Close the front end of the welded stainless tank of a pole-mounted SF6 switch, gas-tight for life; 800 are needed a year, and the rear opening has the same outline but no shaft. The shell's opening is 362 x 282 mm with 51 mm corner radii, in a 4 mm wall; measured back from its front rim, the plate seats the 55 mm shoulder of a shaft boss at 14 mm, on the tank's axis, lets the boss's 52 mm spigot through, and lies against two stiffening bars at 29 mm, set 55 mm either side of that axis. It sees full vacuum before filling, then 0.07 MPa gauge, outdoors at -40 to 50 °C, while a lineman's pull of up to 400 N acts on the shaft 55 mm in front of the boss's seat.

Vacuum loads this wall with 0.1 MPa x 362 x 282 mm, about 10 kN, and its rim must stay tight without service. I draw it as a pan from 4 mm 304L, which welds to the stainless shell. The flange points forward and ends flush with the shell's rim, so two 4 mm edges lie side by side and are melted together from outside. A gap of 0.1 mm all round lets the pan slide in.

The bars need a floor 29 mm behind the rim, and the boss a seat at 14 mm. A cone embossed 11 mm forward, from 108 to 68 mm across, makes up the difference. It also stiffens the sheet where the lever tilts the boss with 400 N x 55 mm = 22 N m. The boss's hole is 52.2 mm. The cone comes from an insert in the press tool, so without it the same tool draws the rear pan. Bends have an inner radius of 8 mm, twice the thickness.

The part in build123d (millimetres):

```python
"""Front plate. A cone is embossed in the pan to carry the shaft boss.

z points forward along the tank's axis, from the floor's inner face at z = 0 to the shell's front rim at z = 29.
"""

from math import atan2, cos, degrees, radians, sin
from build123d import *

PLAY = 0.2
TANK_W = 370
TANK_H = 290
TANK_R = 55
WALL = 4
END_T, END_RECESS, END_BEND, END_GAP = 4, 25, 8, 0.1
END_DEPTH = END_RECESS + END_T
EMBOSS_FOOT_D = 108
EMBOSS_TOP_D = 68
EMBOSS_H = 11
BOSS_SPIGOT_D = 52


def polar(length, angle, origin=(0, 0)):
    return origin[0] + length * cos(radians(angle)), origin[1] + length * sin(radians(angle))


def outline(corners, plane=Plane.XY):
    """A closed outline through corners (a, b) or (a, b, radius)."""
    with BuildSketch(plane) as sketch:
        with BuildLine():
            Polyline(*[c[:2] for c in corners], close=True)
        make_face()
        for a, b, radius in (c for c in corners if len(c) == 3):
            fillet(sketch.vertices().sort_by_distance((a, b, 0))[0], radius)
    return sketch.sketch


def strip(points, thickness, radius, plane=Plane.XY):
    """The section of a sheet whose middle runs through points (a, b), bent to an inner radius; (a, b, radius) has its own."""
    ways = [degrees(atan2(b[1] - a[1], b[0] - a[0])) for a, b in zip(points, points[1:])]
    sides = {1: [], -1: []}
    for point, before, after in zip(points, [ways[0], *ways], [*ways, ways[-1]]):
        bend, inner = (after - before + 180) % 360 - 180, point[2] if len(point) == 3 else radius
        for side, corners in sides.items():
            corner = polar(side * thickness / 2 / cos(radians(bend / 2)), before + bend / 2 + 90, point)
            corners.append((*corner, inner + thickness * (side * bend < 0)) if bend else corner)
    return outline(sides[1] + sides[-1][::-1], plane)


def end_plate(hole):
    """A pressed pan; its flange points out of the tank and is edge-welded to the shell."""
    gap = WALL + END_GAP
    with BuildPart() as plate:
        with BuildSketch():
            RectangleRounded(TANK_W - 2 * gap, TANK_H - 2 * gap, TANK_R - gap)
        extrude(amount=END_DEPTH)
        fillet(plate.edges().group_by(Axis.Z)[0], END_BEND + END_T)
        offset(amount=-END_T, openings=plate.faces().sort_by(Axis.Z)[-1])
        Hole(hole / 2)
    return plate.part


mid, rim = END_T / 2, EMBOSS_FOOT_D / 2 + END_BEND
with BuildPart() as plate:
    add(end_plate(2 * rim))
    revolve(strip([((BOSS_SPIGOT_D + PLAY) / 2, mid + EMBOSS_H), (EMBOSS_TOP_D / 2, mid + EMBOSS_H), (EMBOSS_FOOT_D / 2, mid), (rim, mid)], END_T, END_BEND, Plane.XZ), Axis.Z)

result = plate.part
```
